Two of these, 600 a year, tie a sheet steel console to the base plate of a benchtop robot, one inside each cheek, and also earth it there. Seen from the robot's middle and from the deck's front edge, the cheek's inner face is at x 227.5 and ends at y 21; behind it the deck's side wall, on the same line, is lowered into place later. The plate has an M4 thread at (217, 39), a 12 mm post stands on it at (200.5, 27), and the console's top flange covers everything forward of y 20 from above. A blow on the stop button pushes the console rearward and down with 100 N.

The lug is a flat piece of 3 mm steel, laser-cut and welded to the cheek before coating. Its underside and the base plate beneath it are masked, so that bare metal meets bare metal and carries the earth.

It runs from y -55 to 48. The front 75 mm lie against the cheek and give the weld its length. Behind the cheek's end the outer edge steps in by 2 mm, so the deck's wall can come down past it.

The 4.5 mm hole sits on the part that reaches out behind the flange, where a key comes straight down onto the screw. The inner edge at x 209 clears the post by 2.5 mm.

If one screw took the whole 100 N in shear, its 8.8 mm² stress area would see 11 MPa. The shape is flat and symmetrical through its thickness, so one piece turned over serves the other side.

The model, in build123d:

```python
"""Console lug."""

from functools import cache
from build123d import *

SHEET = 1.5
CLEAR = {3: 3.4, 4: 4.5, 5: 5.5, 6: 6.6, 8: 9}
SHELL_HALF = 229
SEAM_Y = 21
LUG_X, LUG_Y, LUG_T, LUG_SCREW = (209, SHELL_HALF - SHEET), (-55, 48), 3, (217, 39)


def level(z, points, at=(0, 0)):
    return [(at[0] + x, at[1] + y, z) for x, y in points]


def holes(seats, d, depth):
    with Locations(*seats):
        Cylinder(d / 2, depth, align=(Align.CENTER, Align.CENTER, Align.MAX), mode=Mode.SUBTRACT)


def outline(points, plane=Plane.XY):
    """A polygon; a third number rounds that corner."""
    with BuildSketch(plane) as shape:
        Polygon(*[p[:2] for p in points], align=None)
        for p in (p for p in points if len(p) > 2):
            fillet(shape.vertices().sort_by_distance((*p[:2], 0))[0], p[2])
    return shape.sketch


def prism(points, plane, start, end, mode=Mode.ADD):
    extrude(outline(points, plane.offset(start)), amount=end - start, dir=plane.z_dir, mode=mode)


@cache
def make_console_lug():
    """Welded inside a cheek, and screwed to the base plate from above."""
    (inner, outer), (front, rear) = LUG_X, LUG_Y
    with BuildPart() as p:
        prism([(inner, front, 3), (outer, front), (outer, SEAM_Y - 1), (outer - 2, SEAM_Y + 1), (outer - 2, rear, 3), (inner, rear, 3)], Plane.XY, 0, LUG_T)
        holes(level(LUG_T, [LUG_SCREW]), CLEAR[4], LUG_T)
    return p.part


result = make_console_lug()
```
